A robot's tray stands on a 2 mm steel channel, open downward, that twists when a 5 kg parcel lies up to 165 mm to one side of its middle. This part is to stop the twisting. Measure from the underside of the channel's web, at its free end: the cheeks are 84 mm apart inside, with 2 mm inner bend radii, and reach 12 mm down. Screw ends hang 5.3 mm below the web, and a moving link needs the space beyond 111 mm from the free end. An inductive switch below must detect the lowered tray from 2 mm away. The finished channel is zinc plated in a bath, and 4,000 a year are wanted.

The moment is 49 N × 0.165 m, about 8 N m, and an open channel is poor in torsion. Closing it to a box raises its torsional stiffness about a hundredfold, from some 300 mm⁴ to 33,000 mm⁴. The plate can therefore be thin: 1.5 mm S235, which welds readily to the channel and gives the switch a steel target.

It is a shallow pan, 107 mm long, laser cut with both end walls bent up to meet the web. The floor lies between the cheeks, 1 mm above their lower edges, which leaves a corner for the weld. It is 83.6 mm wide, which leaves 0.2 mm on each side for the weld to bridge; at 84 mm it would be just as wide as the gap, and a small error in cutting or bending would keep it out. It clears the screw ends by 4 mm.

The end walls are only 80 mm wide, so they pass the channel's inner bend radii. The floor narrows to the same width at its ends. The open corners this leaves let the plating bath drain from the box.

CAD program (build123d, mm):

```python
"""Carrier closure. Welded between the carrier's cheeks and to its web, it makes the channel a box that does not twist.

Drawn where it sits in the robot, with z up: the web's underside is at z = 123, the channel's free end at y = 48 and its middle at x = 85.
"""

from build123d import *

SIDES = (1, -1)  # left, right; x points forward
TRAY_Z = 131
TILT_X = 85
LADDER_T = 6
CARRIER_W = 88
CARRIER_T = 2
CARRIER_TOP = TRAY_Z - LADDER_T
CLOSURE_T, CLOSURE_Y, CLOSURE_Z = 1.5, (-61, 46), 112
CLOSURE_PLAY = 0.2  # between the floor and each cheek; the weld bridges it
UP = (Align.CENTER, Align.CENTER, Align.MIN)


def bend(centre, first, second, length, t):
    """A right-angle bend with an inner radius of t, between two directions seen from its centre."""
    with BuildPart() as corner:
        with BuildSketch(Plane(centre, first, Vector(first).cross(Vector(second)))):
            Circle(2 * t)
            Circle(t, mode=Mode.SUBTRACT)
            Rectangle(3 * t, 3 * t, align=Align.MIN, mode=Mode.INTERSECT)
        extrude(amount=length / 2, both=True)
    return corner.part


t, width = CLOSURE_T, CARRIER_W - 4 * CARRIER_T
middle, half = sum(CLOSURE_Y) / 2, (CLOSURE_Y[1] - CLOSURE_Y[0]) / 2 - 2 * CLOSURE_T
with BuildPart() as closure:
    with BuildSketch(Plane((TILT_X, middle, CLOSURE_Z))):
        Rectangle(width, 2 * half)
        RectangleRounded(CARRIER_W - 2 * (CARRIER_T + CLOSURE_PLAY), 2 * (half - 2 * t), 1)  # the open corners drain the plating bath
    extrude(amount=t)
    for s in SIDES:
        add(bend((TILT_X, middle + s * half, CLOSURE_Z + 2 * t), (0, 0, -1), (0, s, 0), width, t))
        with Locations((TILT_X, middle + s * (half + 1.5 * t), CLOSURE_Z + 2 * t)):
            Box(width, t, CARRIER_TOP - CARRIER_T - CLOSURE_Z - 2 * t, align=UP)

result = closure.part
```
